A padded wrap holds the patient's thigh to an exoskeleton's back plate. Your part lies inside the wrap and holds it on that plate. Datum: the centre of the fixing pattern on the wrap's inner face, in mm.

The plate is 4 thick, with four M4 threads 40 apart along the leg and 90 apart across it. Between plate and part lies the wrap: 5 thick and 126 high, with its middle 20 further down the leg, flat for 66 to each side, then curving forward. A 12 mm foam pad, 204 high and 136 wide, with its middle 71 further up the leg, hangs on hook tape on your part's front and comes off for washing. The patient leans on it, so nothing hard may stand out.

The thigh pushes back with 220 N. The wrap pulls forward as hard when the leg is driven. Sweat and detergent reach it. Each machine takes two, so 200 a year.

Screws and washers alone would pull through padded fabric, so the pull has to spread. A plate of 56 x 120 mm does it: 220 N over that area is 0.03 MPa. It also gives the hook tape a flat base. The height comes from the pad, which ends 31 mm below the datum: the plate ends at 28 mm, so the pad reaches 3 mm past it. A plate 64 mm high would end at 32 mm, and 1 mm of hard edge would stand out under the pad.

Across the leg, 120 mm ends 6 mm before the wrap begins to curve, so the plate's edge never digs into the bend. The corners are rounded by 10 mm and all edges are tumbled, because fabric lies on one side and foam on the other.

The thickness comes from the screws. An M4 countersunk head needs about 2.2 mm of depth, so 3 mm sheet takes it flush and keeps a rim of 0.8 mm underneath. With 5 mm of wrap, an M4 x 12 then fills the plate's 4 mm thread. 6061 aluminium stands sweat without a coating. It is laser-cut, and the four holes are drilled and countersunk.

The part in CadQuery (millimetres):

```python
"""Thigh liner. x runs along the leg, y forward and z across the leg; y = 0 is the wrap's inner face.
The centre of the fixing pattern, the brief's datum, lies at z = -96. +y is this part's front."""

import cadquery as cq

CLEAR = {3: 3.4, 4: 4.5, 5: 5.5, 6: 6.6, 8: 9, 10: 11}
CUFF_U = -96
THIGH_LINER = (56, 120, 3)  # height, width, thickness; its lower edge lies 3 inside the pad's
THIGH_LINER_SCREWS = (40, 90)


def countersinks(places, m):
    """For ISO 10642 heads."""
    return places.cskHole(CLEAR[m], 2.24 * m, 90)


high, wide, t = THIGH_LINER
dx, dz = THIGH_LINER_SCREWS

liner = (
    cq.Workplane("ZX", origin=(0, 0, CUFF_U))
    .rect(wide, high)
    .extrude(t)
    .edges("|Y")
    .fillet(10)
)
front = cq.Workplane("ZX", origin=(0, t, CUFF_U))
liner = countersinks(liner.copyWorkplane(front).rarray(dz, dx, 2, 2), 4)

result = liner
```
